Two arms of a quadcopter meet at its centre line, lying on the floor plate. Your part closes the clamp from above. One serves the front pair and the same piece, turned round, the rear pair: 10,000 a year.

Datum: the craft's centre, x toward the pair, y sideways. M3 screws come up through floor and arm at (35.5, ±9.8) and (26.5, ±19.3). The first two continue into 5.3 mm posts standing on your part. The outer two end there, with nothing above to screw into, and no spanner gets in once the boards are fitted.

A circuit board lies at your part's own height and reaches x 23 within y ±10. Motor leads pass over the top, so keep it low.

Each rotor lifts 24 N. The arm's root lies between 111 and 130 mm from the rotor's axis, and it levers your part upward at its outer edge.

The arm pivots on the inner end of its root, so it pushes this plate up at the outer edge with about 24 x 130 / 19 = 160 N. The screws lie just inside that edge and hold it down.

I rout the plate from 2 mm woven carbon and epoxy sheet, T300 3K, which keeps it low under the leads. It is about 19 mm long and 48 mm wide. The middle stays a solid band 9 mm wide, because the bending of both arms crosses there. Its inner edge is at x 24.5, which leaves 1.5 mm to the circuit board.

The band's load decides the sheet. Each arm pushes up about 5 mm further out sideways than its screws hold, so the band takes up to 160 x 5 = 800 Nmm. Its section modulus is 9 x 2 x 2 / 6 = 6 mm³, which makes about 130 MPa, and phenolic laminate breaks at roughly 100 to 150 MPa. It is also far too soft: about 7 GPa, where the frame is sized for 50 GPa or more. The carbon sheet has the stiffness and several times the strength along its threads, so I lay them along and across the craft. Carbon conducts, so the gap to the circuit board must stay clear.

The outer screws need a thread that can't turn and needs no spanner. Those holes are 4.2 mm, for knurled M3 nuts pressed in from above. The inner holes are plain, 3.1 mm, since the posts are the nuts there. The outline is symmetrical about the centre line, so one piece serves front and rear.

The part in CadQuery (millimetres):

```python
"""Link plate. Clamps a pair of arm roots to the bottom plate."""

import math
import cadquery as cq

SIDES = (1, -1)
LINK_T = 2  # woven carbon and epoxy sheet T300 3K, its threads along x and y
EDGE_BREAK = 0.4
M3_HOLE = 3.1
PRESS_NUT_HOLE = 4.2
MID_POST = (35.5, 9.8)
ARM_BOLT = (26.5, 19.3)
ROOT_OUTER = [(26.3, 24.2), (21.8, 21.6), (21.6, 16.8), (28, 10, 4)]
ROOT_INNER = [(33.5, 3.8), (39.8, 6.3), (40.8, 10), (39.6, 15.5, 3)]
LINK_EDGE = [(*ROOT_INNER[0], 4), *ROOT_INNER[1:3], (40, 15), (31, 21.5, 4), *ROOT_OUTER[:3], (24.5, 11, 4)]  # its middle takes both arms' bending


def pair(point):
    return [(point[0], s * point[1]) for s in SIDES]


def both_halves(half):
    return [*half, *[(p[0], -p[1], *p[2:]) for p in reversed(half) if p[1]]]


def rounded(points, radius=1.5):
    """A polygon with round corners: straights and tangent arcs."""
    outline = cq.Workplane("XY")
    for i, (before, p, after) in enumerate(zip([points[-1], *points], points, [*points[1:], points[0]])):
        corner, r = cq.Vector(*p[:2]), p[2] if len(p) > 2 else radius
        a, b = ((cq.Vector(*q[:2]) - corner).normalized() for q in (before, after))
        half = a.getAngle(b) / 2
        back = r / math.tan(half)
        start, end = corner + a * back, corner + b * back
        middle = corner + (a + b).normalized() * (r / math.sin(half) - r)
        outline = outline.lineTo(start.x, start.y) if i else outline.moveTo(start.x, start.y)
        outline = outline.threePointArc((middle.x, middle.y), (end.x, end.y))
    return outline.close()


plate = (
    rounded(both_halves(LINK_EDGE))
    .extrude(LINK_T)
    .faces(">Z")
    .chamfer(EDGE_BREAK)
    .copyWorkplane(cq.Workplane("XY", origin=(0, 0, LINK_T)))
    .pushPoints(pair(MID_POST))
    .hole(M3_HOLE)
    .pushPoints(pair(ARM_BOLT))
    .hole(PRESS_NUT_HOLE)
)

result = plate
```
